- Holds the small gear motor that raises and lowers a mower's cutting unit.
- Datum: the motor's shaft axis, x = y = 0; z = 0 is the top of two moulded chassis bosses at x = +-34, y = 7, which take 4.2 mm thread-forming screws.
- The motor stands above with its shaft down: case 37 mm across, centred on y = 7; boss round the shaft 12 mm, 6 high.
- M3 threads, 4 deep, every 60 degrees on radius 15.5 round the case's centre, one of them straight toward +y.
- The pinion's middle is at z = -13. Peak tooth force 24 N sideways.
- The meshing gear's axis is at y = -26, so the shaft must keep its place: the teeth, of module 1, have 0.25 mm between tip and root, and jam if it comes nearer by more than that.
- Dry, inside a sealed chassis. 30,000 a year.

All the fixing points lie in one plane, so a flat plate does the job and needs no bending. I blank and pierce it in one stroke from 2 mm galvanised sheet. One stroke also fixes the distance from the motor's holes to the chassis holes, which the gear mesh depends on.

The plate is 84 x 40 mm. That leaves 5.8 mm of metal beyond the chassis screw holes and supports the whole face of the motor. A 12.1 mm hole locates the motor's boss. Three of the six threads are enough, through holes of 3.4 mm; the chassis holes are 4.4.

The boss hole and the chassis holes are close because they keep the gears apart. At 12.4 and 4.6 mm, the boss would have 0.2 mm of play to each side and the chassis screws another 0.2, so the shaft could end up 0.4 mm too near the gear, and the teeth bear only 0.25. At 12.1 and 4.4 mm the play is 0.05 + 0.1 = 0.15 mm. The shaft then stands 25.85 to 26.15 mm from the gear's axis, and the teeth run freely, with 0.1 mm left for the scatter of the mouldings. The chassis holes still accept an error of 0.2 mm in the distance between the two bosses.

The tooth force tilts the motor with 24 x 13 = 312 N mm. Across the boss hole and the motor screw in line with it, 24.5 mm of width remains, which gives 312 / (24.5 x 2² / 6) = 19 MPa, far below what the sheet can take. Zinc is protection enough in here.

CAD program (OpenSCAD, mm):

```openscad
// Motor bracket.

$fn = 96;

SIDES = [1, -1];  // left, right
CHASSIS_SCREW_D = 4.2;
BRACKET_T = 2;
BRACKET_X = 34;
eps = 0.01;

module peg(x, y, start, end, d) {
    translate([x, y, start])
        cylinder(d = d, h = end - start);
}

module oblong(x, y, width, length, r = 0) {
    translate([x, y])
        offset(r = r)
            square([width - 2 * r, length - 2 * r], center = true);
}

function polar(radius, angle) = [radius * cos(angle), radius * sin(angle)];

function ring_of(radius, count, start = 0) =
    [for (k = [0 : count - 1]) polar(radius, start + k * 360 / count)];

// The holes for the motor's boss and the chassis screws are close, so that the shaft keeps its distance from the gear.
bracket_holes = [
    [0, 0, 12.1],
    for (p = ring_of(15.5, 3, 90)) [p[0], 7 + p[1], 3.4],
    for (s = SIDES) [s * BRACKET_X, 7, CHASSIS_SCREW_D + 0.2]
];

module bracket_outline() {
    oblong(0, 8, 2 * BRACKET_X + 16, 40, 4);
}

module bracket() {
    difference() {
        linear_extrude(BRACKET_T)
            bracket_outline();
        for (h = bracket_holes)
            peg(h[0], h[1], -eps, BRACKET_T + eps, h[2]);
    }
}

bracket();
```
